A robot's shoulder fork is driven at its front end and needs a second support at the rear, round the drive's fixed cap. Take the roll axis as datum, with x forward and z up.

The bearing is 50 × 65 × 7 mm, already chosen. It sits on the 50 mm cap between x −59.4 and −52.4, and its outer ring belongs in your part. The fork's base ends in a flat at x −52.4, 38 mm wide, from z −62 to −54, with two M4 threads 9 mm deep at y ±12, z −58. Nothing may reach forward of x −52.4 beside the drive. The part goes on from behind, after the drive is in place.

When the arm is swung fore and aft at its peak torque of 113 N m, the two supports, 92 mm apart, share it as a couple. Plan for 200 a year.

The couple puts 113 / 0.092 = 1.2 kN on the bearing, along z, towards the foot or away from it. An 8 mm plate of 7075-T6 is enough. Milling gives the accurate seat and the outline, and anodising finishes it.

The 65 mm seat is 7 mm deep and opens forward. Behind it a 1 mm lip with a 61 mm bore stops the bearing's outer ring and clears the cap. The plate therefore ends at x −60.4. The outside radius is 37 mm, which leaves 4.5 mm round the seat.

Below, the ring runs through 12 mm hollows into a foot 38 mm wide, the same as the fork's base. Two M4 screws go through it from behind. If they took the whole load in shear it would be 1,200 / (2 × 8.8) = 68 MPa. All the machining is along x, so two settings are enough.

The model, in build123d:

```python
"""Fork ring. The rear arm of the shoulder fork, on a support bearing round the roll module's cap."""

import math
from types import SimpleNamespace as Sizes
from build123d import *

X = Vector(1, 0, 0)
Y = Vector(0, 1, 0)
CUT = Mode.SUBTRACT
LEAD_IN = 0.5
CLEAR = {2: 2.4, 2.5: 2.9, 3: 3.4, 4: 4.5, 5: 5.5, 6: 6.6}
BOARD = 1.6
FACE_Z = 1.5
ROLLER_Z = 8
CLAMP_T = 3
BALL_B = 5
BRAKE_T = 9
CAP_T = 9
EFFICIENCY = 0.7


def module_sizes(**given):
    """Stacks a module's parts along its axis."""
    m = Sizes(**given)
    m.rated = round(m.motor.torque * m.ratio * EFFICIENCY, 1)
    m.cup_wall = round(0.012 * m.teeth_d, 2)
    m.boss_t = 7 * m.cup_wall
    m.cap_start = 180 / m.spline[1]
    m.roller_end = ROLLER_Z + m.roller[2]
    m.cup_z = m.roller_end + CLAMP_T
    m.spline_z = m.cup_z + m.cup
    m.motor_z = m.spline_z + m.spline_t
    m.front_z = m.motor_z + 3
    m.stack_z = m.front_z + BALL_B + 0.5 + m.motor.winding
    m.shield_z = m.stack_z + m.motor.stack + m.motor.winding + 2
    m.rear_z = m.stack_z + m.motor.stack + 3
    m.brake_z = m.rear_z + BALL_B + 1
    m.board_z = m.brake_z + BRAKE_T + 2
    m.cap_z = m.board_z - 3
    m.cable_z = m.board_z + BOARD + 4.6
    m.length = m.board_z + BOARD + CAP_T
    return m


WIDE_CORE = Sizes(shaft=15, bore=11, tube=10, bearing="6802", ring=17.9, bearing_d=24, brake=36, holds=0.6, recess=23, magnet=17, sensor=9, board=48, leads=22, key=(14.5, -14.5), hole=13, step=50, brake_g=(52, 8))
SIZE_20 = module_sizes(size=20, d=80, can=66, core=WIDE_CORE, roller=(30, 55, 10), thread=60, output_d=50, output=(41, 4, 5), mount=(72, 4, 4),
                       spline_d=70, spline_t=7.5, flange_t=4.5, spline=(62, 12, 3), teeth_d=50.8, cup=21.3, boss=32, pilot=16, cup_screws=(24, 10, 4), cap_screws=(59, 3, 2.5),
                       motor=Sizes(d=52, stack=17, winding=3, gap=37, bore=28, slots=18, torque=0.64, grams=(138, 61)), ratio=120, peak=113, speed=190, gear_g=(130, 56, 75), roller_g=(71, 49))
YAW_BEARING = (50, 65, 7)
ROLL_FACE = 48
FORK_DROP = 54
END_T = 8
FORK_BACK = ROLL_FACE + FACE_Z - SIZE_20.length


def polar(r, degrees):
    return r * math.cos(math.radians(degrees)), r * math.sin(math.radians(degrees))


def on(axis, level, places):
    """Places of a view along an axis, as points at that level: (y, z) along X, (x, z) along Y, (x, y) along Z."""
    return [Vector(level, u, v) if axis == X else Vector(u, level, v) if axis == Y else Vector(u, v, level) for u, v in places]


def belt(*wheels):
    """A face whose edge runs anticlockwise round circles (u, v, radius); a negative radius is a hollow."""
    normals = []
    for a, b in zip(wheels, wheels[1:] + wheels[:1]):
        normals.append(math.degrees(math.atan2(b[1] - a[1], b[0] - a[0]) - math.acos((a[2] - b[2]) / math.dist(a[:2], b[:2]))))
    runs = []
    for k, (u, v, r) in enumerate(wheels):
        sweep = (normals[k] - normals[k - 1]) % 360 - 360 * (r < 0)
        runs.append([Vector(u, v) + Vector(polar(r, normals[k - 1] + sweep * f)) for f in ((0, 0.5, 1) if r else (0,))])
    return joined(runs)


def joined(runs):
    edges = []
    for run, following in zip(runs, runs[1:] + runs[:1]):
        if len(run) == 3:
            edges.append(Edge.make_three_point_arc(*run))
        if (following[0] - run[-1]).length > 1e-6:
            edges.append(Edge.make_line(run[-1], following[0]))
    return Face(Wire(edges))


def pad(faces, axis, a, b, mode=Mode.ADD):
    """Extrudes faces of the view along an axis, from level a to level b."""
    plane = Plane.YZ.offset(a) if axis == X else Plane.XZ.offset(-a) if axis == Y else Plane.XY.offset(a)
    return extrude([plane * f for f in (faces if isinstance(faces, list) else [faces])], amount=abs(b - a), dir=axis * (b - a), mode=mode)


def half_section(corners):
    """A face from corners (diameter, z) or (diameter, z, chamfer)."""
    points, broken = [Vector(c[0] / 2, 0, c[1]) for c in corners], []
    for k, (c, p) in enumerate(zip(corners, points)):
        broken += [p + (q - p).normalized() * c[2] for q in (points[k - 1], points[(k + 1) % len(points)])] if len(c) > 2 else [p]
    return Face(Wire.make_polygon(broken))


def sink(points, way, *corners):
    """Cuts a round hollow of that half section at each point."""
    tool = Solid.revolve(half_section(corners), 360, Axis.Z)
    add([Plane(p, z_dir=way).location * tool for p in points], mode=CUT)


def drill(points, way, d, depth):
    sink(points, way, (0, 0), (d, 0), (d, depth), (0, depth))


def seat(points, way, d, depth):
    """An H7 seat with its lead-in."""
    sink(points, way, (0, 0), (d + 2 * LEAD_IN, 0), (d, LEAD_IN), (d, depth), (0, depth))


FORK_SCREWS = [(y, -FORK_DROP - END_T / 2) for y in (-12, 12)]

low, back = -FORK_DROP - END_T, FORK_BACK - 1
with BuildPart() as ring:
    pad(belt((0, 0, 37), (-31, -48, -12), (-19, low, 0), (19, low, 0), (31, -48, -12)), X, back, FORK_BACK + 7)
    seat([X * (FORK_BACK + 7)], -X, *YAW_BEARING[1:])
    drill([X * back], X, YAW_BEARING[1] - 4, 10)
    drill(on(X, back, FORK_SCREWS), X, CLEAR[4], 10)

result = ring.part
```
